In an antenna mount, this piece moves up and down and guides a holder that moves fore and aft inside it, each by 1.5 mm either way. Origin at the antenna's axis, x rearward, y up.

It runs in an aluminium frame's window, 38 mm wide, from y = -20.5 to 18.5, with covers 6 mm apart. The aluminium holder is 31 mm wide and reaches from y = -16.5 to 14.5.

An M3 screw from above, at x = 0, sets the height. A fixed M3 screw from the front, at y = 0, must reach the holder at any height. From below, a small key must reach the holder's set screw at x = 0 at any setting.

A 5 mm spring pushes the holder forward and up with about 9 N. It runs from (11.7, -9.5) to (22.3, -20.2). Movement must be smooth and free of shake. 80 a year, greased, indoors.

Both neighbours are aluminium, and aluminium sliding on aluminium tends to gall. Brass C360 runs well against it and mills cleanly. The sliding edges are cut in one set-up, so the two directions stay square.

The yoke is a thin frame, 37.94 mm wide and 5.88 mm thick, which leaves 0.06 mm in the window and 0.06 mm to each cover. Its inside is 31.06 mm high to guide the holder, and 34 mm wide to give the holder its 1.5 mm each way. The upper bar, 2.5 mm thick, takes the height screw.

The spring must act on the holder directly, so the lower rear corner is left out beyond x = 11 and below y = -8. The front wall has an upright slot, 3.4 mm wide with 3.2 mm of travel, for the fixed screw. The lower bar has a slot 3.6 mm wide with 3 mm of travel for the key.

CAD program (CadQuery, mm):

```python
"""Yoke."""

import cadquery as cq

CLEAR = {2: 2.4, 2.5: 2.9, 3: 3.4, 4: 4.5, 6: 6.6}  # ISO 273, medium
FRAME_T = 6
TRIM = 1.5
HOLDER_W = 31
HOLDER_TOP = 14.5
HOLDER_LOW = -16.5
YOKE_W, YOKE_BAR, YOKE_GAP, PLAY = 38, 2.5, (11, -8), 0.06
KEY_HOLE = 3.6
PX = (1, 0, 0)
NY = (0, -1, 0)


def slot(middle, along, out, wide, travel, depth):
    """A hole drawn out by `travel`, in a face that looks toward `out`."""
    mouth = cq.Workplane(cq.Plane(origin=middle, xDir=along, normal=out))
    return mouth.slot2D(travel + wide, wide).extrude(-depth)


def span(x0, x1, y0, y1, thick, radius=0):
    """A rectangle by its sides."""
    block = (
        cq.Workplane("XY")
        .center((x0 + x1) / 2, (y0 + y1) / 2)
        .box(x1 - x0, y1 - y0, thick)
    )
    return block.edges("|Z").fillet(radius) if radius else block


YOKE_TOP, YOKE_LOW, HOLDER_FACE = HOLDER_TOP + YOKE_BAR, HOLDER_LOW - YOKE_BAR, FRAME_T / 2 - PLAY

yoke = (
    span(-(YOKE_W - PLAY) / 2, (YOKE_W - PLAY) / 2, YOKE_LOW, YOKE_TOP, 2 * HOLDER_FACE, 2)
    .cut(span(-HOLDER_W / 2 - TRIM, HOLDER_W / 2 + TRIM, HOLDER_LOW - PLAY, HOLDER_TOP, 2 * FRAME_T, 1.6))
    .cut(span(YOKE_GAP[0], YOKE_W, -YOKE_W, YOKE_GAP[1], 2 * FRAME_T))  # the spring passes here
    .cut(cq.Workplane("YZ").slot2D(2 * TRIM + 0.2 + CLEAR[3], CLEAR[3]).extrude(-YOKE_W))
    .cut(slot((0, YOKE_LOW, 0), PX, NY, KEY_HOLE, 2 * TRIM, 2 * YOKE_BAR))
)

result = yoke
```
